- The writing surface of a home desk, seen from above and sometimes from below. Heated room, 30 to 65 % humidity.
- Datum: centre of the underside, x along the desk.
- Solid walnut edging surrounds it and leaves 1130 × 730 mm. The edging follows the panel's thickness and brings a tongue 5.8 mm thick and 8 mm long, at mid-thickness, to all four edges.
- It rests on four rails, 22 mm wide, at x = ±14 and ±437, running front to back, and on a block in each corner.
- 4 mm wood screws stand 13.5 mm above these supports: on each rail at y = 0 and ±330; on the blocks at (±508, ±339) and (±539, ±308).
- Load: 1,200 N, spread over the 1200 × 800 mm top.
- Mass: 12.5 kg at most.
- 1,000 a year.

The panel is screwed down at twenty points, so it must swell very little. Solid walnut, 730 mm wide, would move 8 to 12 mm over the seasons, depending on how it is sawn. MDF, bought with walnut veneer on both faces, hardly moves, and equal faces keep it flat.

At 18 mm it weighs about 11 kg. Between rails it spans 401 mm and sags some 0.3 mm under the spread load. The thickness also leaves 4 mm of board above the 14 mm deep pilot holes, so no screw shows on top.

A CNC router cuts the outline, the groove and the 2.8 mm pilots with the show face down. The groove is 6 mm wide and 8.5 mm deep, which gives the tongue 0.2 mm for glue in thickness and 0.5 mm at its end. It is measured from the show face, so that variation in the sheet goes to the underside. Six millimetres of board remain on each side of the groove.

CAD program (CadQuery, mm):

```python
"""Top panel."""

from math import sqrt
import cadquery as cq

width, depth = 1200, 800
top_t, overhang = 18, 1
lipping_w = 35
tongue_t = 6
tongue_l = 8
panel_l, panel_w = width - 2 * lipping_w, depth - 2 * lipping_w
panel_groove = tongue_l + 0.5
apron_t = 30
notch_w = 401
post_w = 50
drawer_x = (post_w + notch_w) / 2
drawer_xs = (-drawer_x, drawer_x)
leg_r = apron_t
cove_r = 30
shoulder = leg_r + cove_r  # from a leg's axis to the end of its head, along the desk's edge
head_flat = shoulder / sqrt(2)  # from a leg's axis to its diagonal inner face
corner_r = leg_r + overhang
leg_x, leg_y = width / 2 - corner_r, depth / 2 - corner_r
pilot_d = 2.8
top_pilot = 14
block_t = 40
block_near = head_flat + 2  # the corner block stands 2 mm clear of that face
block_top_x = 22
divider_t = 22
divider_xs = [x + side * (notch_w + divider_t) / 2 for x in drawer_xs for side in (-1, 1)]
divider_top_ys = (-330, 0, 330)

# The corner blocks sit at 45 degrees, each with two screws side by side
block_mid = block_near + block_t / 2
block_pilots = [
    (
        sx * (leg_x - (block_mid + side * block_top_x) / sqrt(2)),
        sy * (leg_y - (block_mid - side * block_top_x) / sqrt(2)),
    )
    for sx, sy in [(-1, -1), (1, -1), (1, 1), (-1, 1)]
    for side in (-1, 1)
]
panel_pilots = [(x, y) for x in divider_xs for y in divider_top_ys] + block_pilots

panel = cq.Workplane("XY").box(panel_l, panel_w, top_t, centered=(True, True, False))

groove = (
    cq.Workplane("XY")
    .workplane(offset=top_t / 2)
    .rect(panel_l, panel_w)
    .rect(panel_l - 2 * panel_groove, panel_w - 2 * panel_groove)
    .extrude(tongue_t / 2, both=True)
)

# Blind pilots in the underside
pilots = cq.Workplane("XY").pushPoints(panel_pilots).circle(pilot_d / 2).extrude(top_pilot)

result = panel.cut(groove).cut(pilots)
```
